Close the rear of a hollow joint motor and hold the bearing that locates its rotor. The gear pushes the rotor with up to 90 N either way.

Datum: the motor case's rear face and axis. The case is 56 mm inside and 74 outside. Its winding ends 2 mm inside the face and leaves 39 mm free in the middle. The rotor turns in there: its 31 mm collar ends 3.5 mm inside the face, and a 17 mm shaft runs on to the bearing. The bearing is 15 × 21 × 4. A brake 55 mm across, open to 19 mm, screws on behind with three M2.5 on a 49 mm circle at 90, 210 and 330°. Eight M3 screws pass through on a 62 mm circle, from 0°.

The leads, plug already on, leave at 22.5° and 24.5 mm radius, in a slit rubber bush for a 5.5 mm hole, and pass the brake through a 4 mm slot in its rim. The unit slides into a 74 mm barrel against a shoulder of 71.4 mm bore; a 2 mm pin there, at 202.5°, stands up to 2.2 mm inward. Allow 3 mm behind. 600 a year.

The bearing must run true to the stator, so its seat and the spigot that centres the shield in the case are turned true to each other, from 6061-T6. The holes and slots follow.

The flange is 2.5 mm thick and 73.8 mm across, so it slides down the barrel and its rim meets the shoulder. A 56 mm spigot stands 1.5 mm into the case. That makes the plate 4 mm thick where the brake's M2.5 threads are, and stops 0.5 mm short of the winding.

The bearing is glued into a 21.03 mm seat 4 mm deep, against a 1.5 mm lip with a 19 mm opening. The brake closes the other side, so the rotor is held both ways. At 90 N the lip's shear is about 1 MPa.

The plug won't go through a 5.5 mm lead hole, so a 3 mm slot runs from it to the rim and the leads are laid in sideways. A 6 mm scallop lets the barrel's pin pass.

The part in build123d (millimetres):

```python
"""Large end shield. z = 0 is the joint's output face and z runs rearward: the motor case's rear face is at z = 76. Angles run anticlockwise seen from behind."""

import functools
import math
from types import SimpleNamespace as Sizes
from build123d import *

NOSE = 3.5
LOCK_T = 4.5
DISC_T = 2.5
CASE_BOSS = 5
BEARING_BOSS_D = 24
WINDING = 3
AIR = 0.5  # between parts that pass each other
SHIELD_T = 2.5
SHIELD_PILOT, SHIELD_BOSS = 1.5, 3
SPRING_LIP, SPRING_H = 0.5, 0.5  # the front bearing floats on a wave washer; the rear one locates the rotor both ways and takes the gear's thrust
ROTOR_BEARING_D = 21
ROTOR_BEARING_W = 4
TAIL_BEARING_W = 3.5  # a small bearing behind the brake
BRAKE_T = 10
STANDOFF_L = 5
BRAKE_ANGLES = (90, 210, 330)
ENCODER_GAP = 1.3
BOARD_T = 1.6
TIE_ANGLES = range(0, 360, 45)
KEY_ANGLE = 202.5
KEY_SCALLOP = 6
LEAD_BUSH_D = 5.5
LEAD_SLOT = 3
LEAD_ANGLE = 22.5
JOINT_BOARD = Sizes(name="Joint board", d=53, pad_r=23.8, pad_hole=2.15, plug_r=23.6, phase_d=1.3, dip=0)
SLIP = 0.03  # play of a pilot, and the bond line of a glued seat
CLEAR = {2.5: 2.9, 3: 3.4, 4: 4.5, 5: 5.5, 6: 6.6, 8: 9}
PITCH = {2.5: 0.45, 3: 0.5, 4: 0.7, 5: 0.8, 6: 1, 8: 1.25, 10: 1.5, 12: 1.75}
SUNK_HEAD = 2.24  # ISO 10642, head over thread


def cartridge(**given):
    """The depths of one size of joint, from its bearing, gear and motor."""
    s = Sizes(**given)
    s.bearing_z = NOSE + LOCK_T
    s.disc_z = s.bearing_z + s.bearing_w
    s.cup_z = s.disc_z + DISC_T
    s.spline_z = s.cup_z + s.cup
    s.case_z = s.spline_z + s.spline_w
    s.stack_z = s.case_z + CASE_BOSS + AIR
    s.shield_z = s.stack_z + s.stack + WINDING + AIR + SHIELD_PILOT
    s.brake_z = s.shield_z + SHIELD_T
    s.rotor_bearings = (s.case_z + SPRING_LIP + SPRING_H, s.brake_z - ROTOR_BEARING_W)
    s.ring_z = s.brake_z + BRAKE_T
    s.board_z = s.ring_z + STANDOFF_L
    s.tail_z = s.board_z - ENCODER_GAP - TAIL_BEARING_W
    s.board_top = s.board_z + BOARD_T
    s.lock_d = s.bearing_d + 2
    s.boss_screw = 2 + 2 * s.boss_m
    s.boss_thread = round(s.boss_screw - s.boss_t - DISC_T + 1.5 * PITCH[s.boss_m] + 0.12, 1)
    s.lead_r = s.stator_d / 2 - 3.5
    s.hub_angles = [(k + 0.5) * 360 / s.hub_n for k in range(s.hub_n)]
    return s


LARGE = cartridge(name="Large", gear="high-torque cup component set 20", ratio=120, case_d=74, hub_d=45, hub_m=4, hub_n=8, hub_pcd=35, web=5,
                  bearing_bore=40, bearing_d=65, bearing_w=10, roller_pcd=52, seal_d=52, pitch_d=50.8, spline_d=70, spline_w=7.5, tie_pcd=62, tie="Cap screw", tie_l=45,
                  cup=21.5, boss_d=32, boss_t=3, boss_bore=16, boss_pcd=24, boss_m=5, boss_dowel_pcd=27, stator_d=56, stator_bore=39, stack=16, rotor_bore=29,
                  brake_d=55, brake_pcd=49, board=JOINT_BOARD, radial_z=63, rated=50, peak=90, motor_nm=0.6, brake_nm=0.6, grams=(100, 38, 88, 160, 65, 150, 93, 67, 0.5))


def polar(d, angle, z=0):
    return (d / 2 * math.cos(math.radians(angle)), d / 2 * math.sin(math.radians(angle)), z)


def half_section(*corners):
    """A turned piece's half section from (diameter, z) corners; a third number chamfers that corner."""
    points = [Vector(c[0] / 2, c[1]) for c in corners]
    outline = []
    for k, (corner, p) in enumerate(zip(corners, points)):
        beside = (points[k - 1], points[(k + 1) % len(points)])
        outline += [p + (q - p).normalized() * corner[2] for q in beside] if len(corner) > 2 else [p]
    with BuildSketch(Plane.XZ) as section:
        with BuildLine():
            Polyline(*outline, close=True)
        make_face()
    return section.sketch


def turned(*corners):
    with BuildPart() as part:
        revolve(half_section(*corners), Axis.Z)
    return part.part


@functools.cache
def sunk(m, depth, above=0):
    """A clearance hole for a countersunk screw whose head is flush with z = 0."""
    head = SUNK_HEAD * m
    return turned((0, above), (head + 2 * above, above), (CLEAR[m], (CLEAR[m] - head) / 2), (CLEAR[m], -depth), (0, -depth))


def rim_slot(d, angle, width, inward, z0, z1):
    """A slot with a round end, cut in from the rim of a round piece."""
    with BuildPart() as slot:
        with BuildSketch(Plane.XY.offset(z0)):
            with Locations(polar(d, angle)):
                SlotOverall(2 * inward, width, rotation=angle)
        extrude(amount=z1 - z0)
    return slot.part


def tie_places(s, z):
    return [Pos(polar(s.tie_pcd, a, z)) for a in TIE_ANGLES]


def end_shield_blank(s):
    """The locating bearing is glued in against a lip, and the brake closes its seat."""
    boss, front, floor, seat = s.shield_z - SHIELD_BOSS, s.shield_z - SHIELD_PILOT, s.rotor_bearings[1], ROTOR_BEARING_D + SLIP
    return turned((ROTOR_BEARING_D - 2, boss), (BEARING_BOSS_D, boss), (BEARING_BOSS_D, front), (s.stator_d, front, 0.3), (s.stator_d, s.shield_z), (s.case_d - 0.2, s.shield_z),
                  (s.case_d - 0.2, s.brake_z, 0.3), (seat, s.brake_z, 0.3), (seat, floor), (ROTOR_BEARING_D - 2, floor))


s = LARGE

with BuildPart() as shield:
    add(end_shield_blank(s))
    with Locations(*tie_places(s, s.brake_z)):
        if s.tie == "Sunk screw":  # under the brake
            add(sunk(3, SHIELD_T + SHIELD_PILOT), mode=Mode.SUBTRACT)
        else:
            Hole(CLEAR[3] / 2)
    with Locations(*[polar(s.brake_pcd, a, s.brake_z) for a in BRAKE_ANGLES]):
        Hole(1.25)  # M2.5
    with Locations(polar(2 * s.lead_r, LEAD_ANGLE, s.brake_z)):
        Hole(LEAD_BUSH_D / 2)
    add(rim_slot(s.case_d, LEAD_ANGLE, LEAD_SLOT, s.case_d / 2 - s.lead_r, s.shield_z - SHIELD_PILOT, s.brake_z), mode=Mode.SUBTRACT)
    with Locations(polar(s.case_d, KEY_ANGLE, s.brake_z)):  # the barrel's pin passes here
        Hole(KEY_SCALLOP / 2)

result = shield.part
```
